This piece carries a quadcopter's antennas and positioning module, and should survive knocks. Sizes in mm; x sideways, y aft from the craft's centre, z up from the ground. It is held by two 6 mm standoffs at (±17.7, 120), between plates at z 6 and z 41.5; behind y 121 to 128 it may rise past the upper plate. Two 5.5 battery leads rise between the standoffs at y 116 to 121. The video antenna's jack has a 6.35 thread and a flange 16 × 5.8 × 2 with two M2 threads 12.2 apart. It comes from below at y 146, z 49, leaning back 15°, and must not turn. A dipole with a 4.5 hub lies across at y 138, z 16.5, and is pushed in sideways with its coax. The module, 20 square, lies at y 173, z 18.5, sloping down 15° aft. Leads reach all three from the front. 1,000 a year.

Knocks on the antennas call for a piece that gives and springs back, so I mould it in TPU. It slides over the standoffs in 6.2 mm bores and is trapped between the two plates, with no screws of its own.

The jack stands under a 3 mm seat, in a pocket for its flange. Two M2 holes beside the thread take the screws that stop it turning. The dipole's hole is 4.1 mm, so it squeezes the 4.5 mm hub, and a 1.6 mm keyway above it lets the coax pass during fitting. The module lies in a pocket 20.4 mm wide.

A window 17 mm wide opens from below for the leads, and coring under the module leaves a 2 mm floor. These hollows all open straight down, and the module's pocket straight up, so one slide each way forms them. The jack's hole and its two screw holes lean back 15°, so neither slide can form them: a third, with three pins, draws upward along that lean. The mould parts on the plane of symmetry. Two spare antenna sockets, 6.5 mm wide, stand beside the jack.

CAD program (build123d, mm):

```python
"""Tail mount. Drawn in the frame's coordinates."""

import math
from build123d import *

ON_FACE = (Align.CENTER, Align.CENTER, Align.MIN)
SOFT_GRIP = 0.2  # on each side, where the TPU grips the dipole's hub
PLATE_T = 3
ARM_T = 7.5
SHORT_POST = 25
LONG_POST = SHORT_POST + ARM_T + PLATE_T
Z_BOTTOM = PLATE_T  # undersides of the layers; the skids stand on the floor
Z_ARM = Z_BOTTOM + PLATE_T
Z_MIDDLE = Z_ARM + ARM_T
Z_BAY = Z_MIDDLE + PLATE_T
Z_TOP = Z_BAY + SHORT_POST
Z_DECK = Z_TOP + PLATE_T
M2_HOLE = 2.2
TAIL_POST = (17.7, 120)
POST_D = 6
TAIL_INSIDE = [(0, 131), (16, 131), (18.5, 127), (13, 123), (13, 117), (20.5, 109), (21, 104, 0.5)]
TAIL_OUTSIDE = [(24, 104, 0.5), (24.3, 109), (21.7, 128), (16, 135), (0, 135)]
TAIL_HEAD_PLAN = [(0, 128.5), (9, 128.5), (10.5, 122.2, 0.5), (20.7, 128.8), (19, 147, 5), (8, 149), (7, 155, 4), (0, 155)]
TAIL_HEAD_SIDE = [(122, Z_TOP), (122, Z_DECK), (130, 47), (136, 51.7), (155, 46.6), (153, 40), (140, 29), (131, 29), (131, Z_TOP)]
TAIL_SHOULDER = [(7.5, 53), (7.5, 50), (22, 42.5), (22, 53)]  # x, z of what is cut away beside the antenna's seat
TRAY_PLAN = [(0, 133), (15, 133), (15, 158), (12.5, 163), (12.5, 195, 1), (0, 195)]
TRAY_SIDE = [(133, Z_ARM), (133, 27), (146, 25), (150, 20), (154, 20), (157, 29), (187, 21), (195, 15), (195, 8.5), (150, 7), (140, Z_ARM)]
TRAY_WINDOW = (17, 130, 160, 29)  # width, from y, to y, top
JACK_ROOM, FLANGE_POCKET, TRAY_CORING = (135, 146), (141, 148.4), (162, 191)  # from y, to y
GPS_AT = (173, 18.5)
GPS_W = 20
ANTENNA_AT = (146, 49)
ANTENNA_LEAN = 15
SPARE_SOCKET, SPARE_FLOOR = (13.5, 140.5), 34
SMA_HOLE = 6.5
SMA_SEAT_T = 3
SMA_FLANGE, SMA_SCREW_PITCH = (16, 5.8, 2), 12.2  # the standard two-hole SMA flange, tapped M2
DIPOLE_AT = (138, 16.5)
DIPOLE_HUB = 4.5
DIPOLE_KEYWAY = (1.6, 4.2)  # width, height above the axis; the coax lies in it while the dipole is pushed in


def both(*points):
    """Each point and its twin on the right side."""
    return [(side * x, y) for x, y in points for side in (1, -1)]


def mirrored(corners):
    return [(-x, *rest) for x, *rest in reversed(corners)]


def whole(half):
    """A left half and its mirror image; a point on the centre line stays only where it is a corner."""
    first = [half[0]] if half[0][1] != half[1][1] else []
    last = [half[-1]] if half[-1][1] != half[-2][1] else []
    return first + half[1:-1] + last + mirrored(half[1:-1])


def pairs(shapes):
    return [w for left in shapes for w in (left, mirrored(left))]


def outline(corners, radius=0, plane=Plane.XY):
    """A sketch through the corners, each rounded by its own radius or the common one."""
    radii = {(x, y): own[0] if own else radius for x, y, *own in corners}
    points = list(radii)
    anticlockwise = sum(a[0] * b[1] - a[1] * b[0] for a, b in zip(points, points[1:] + points[:1])) > 0
    with BuildSketch(plane) as sketch:
        Polygon(*(points if anticlockwise else points[::-1]), align=None)
        for r in sorted(set(radii.values()) - {0}):
            fillet([v for v in sketch.vertices() if any(math.dist(p, (v.X, v.Y)) < 1e-6 for p in points if radii[p] == r)], r)
    return sketch.sketch


ANTENNA_SEAT = Location((0, *ANTENNA_AT), (-ANTENNA_LEAN, 0, 0))
SMA_SCREWS = both((SMA_SCREW_PITCH / 2, 0))


def on_slope(seat, y, depth=0):
    """(y, z) on the plane that lies depth under a seat of the tail."""
    lean = math.radians(ANTENNA_LEAN)
    return y, seat[1] - depth / math.cos(lean) - (y - seat[0]) * math.tan(lean)


def tail_hollows():
    """What opens downward: the bores for the standoffs, the window for the leads, the room under the antenna's seat and the coring of the tray."""
    width, y0, y1, top = TRAY_WINDOW
    (j0, j1), (f0, f1), (c0, c1) = JACK_ROOM, FLANGE_POCKET, TRAY_CORING
    ceiling = lambda depth, start, end: [(start, top), *[on_slope(ANTENNA_AT, y, depth) for y in (start, end)], (end, top + 1)]
    with BuildPart() as pocket:  # for the jack's flange
        with BuildSketch():
            with Locations((0, (f0 + f1) / 2)):
                RectangleRounded(SMA_FLANGE[0] + 0.4, f1 - f0, SMA_FLANGE[1] / 2)
        extrude(amount=60)
        extrude(outline(ceiling(SMA_SEAT_T, f0 - 1, f1 + 1), plane=Plane.YZ), width, both=True, mode=Mode.INTERSECT)
    with BuildPart() as hollows:
        extrude(outline([(y0, 0), (y0, top), *ceiling(SMA_SEAT_T + SMA_FLANGE[2], j0, j1), (y1, top + 1), (y1, 0)], plane=Plane.YZ), width / 2, both=True)
        add(pocket.part)
        extrude(outline([(c0, 0), on_slope(GPS_AT, c0, 2), on_slope(GPS_AT, c1, 2), (c1, 0)], plane=Plane.YZ), GPS_W / 2 - 0.5, both=True)
        with Locations(*both(TAIL_POST)):
            Cylinder(POST_D / 2 + 0.1, Z_TOP, align=ON_FACE)
    return hollows.part


def tail_sockets(top):
    """What opens upward: two spare antenna sockets, and the GPS module's pocket with the way for its lead."""
    half = GPS_W / 2 + 0.2
    front, rear = (on_slope(GPS_AT, GPS_AT[0] + side * half * math.cos(math.radians(ANTENNA_LEAN))) for side in (-1, 1))
    way = TRAY_WINDOW[2]
    with BuildPart() as sockets:
        with Locations(*[(x, y, SPARE_FLOOR) for x, y in both(SPARE_SOCKET)]):  # upright
            Cylinder(SMA_HOLE / 2, top - SPARE_FLOOR, align=ON_FACE)
        extrude(outline([(front[0], top), front, rear, (rear[0] + 2, rear[1] + 7.5), (rear[0] + 2, top)], plane=Plane.YZ), half, both=True)
        extrude(outline([(way, top), (way, front[1]), front, (front[0], top)], plane=Plane.YZ), 3, both=True)
    return sockets.part


with BuildPart() as head:
    extrude(outline(TAIL_HEAD_SIDE, plane=Plane.YZ), 25, both=True)
    extrude(outline(whole(TAIL_HEAD_PLAN), 1), 60, mode=Mode.INTERSECT)
    for shoulder in pairs([TAIL_SHOULDER]):
        extrude(outline(shoulder, plane=Plane.XZ.offset(-140)), 20, both=True, mode=Mode.SUBTRACT)
with BuildPart() as tray:
    extrude(outline(TRAY_SIDE, plane=Plane.YZ), 25, both=True)
    extrude(outline(whole(TRAY_PLAN)), 60, mode=Mode.INTERSECT)
with BuildPart() as mount:
    extrude(outline(whole(TAIL_INSIDE + TAIL_OUTSIDE), 1, Plane.XY.offset(Z_ARM)), LONG_POST)
    add([head.part, tray.part])
    add([tail_hollows(), tail_sockets(60)], mode=Mode.SUBTRACT)
    with Locations(ANTENNA_SEAT):
        Hole(SMA_HOLE / 2, SMA_SEAT_T + 1)
        with Locations(*SMA_SCREWS):
            Hole(M2_HOLE / 2, SMA_SEAT_T + 1)
    with Locations(Plane.YZ * Location(DIPOLE_AT)):
        Hole(DIPOLE_HUB / 2 - SOFT_GRIP)
    with Locations((0, *DIPOLE_AT)):
        Box(2 * TRAY_PLAN[1][0], *DIPOLE_KEYWAY, align=ON_FACE, mode=Mode.SUBTRACT)

result = mount.part
```
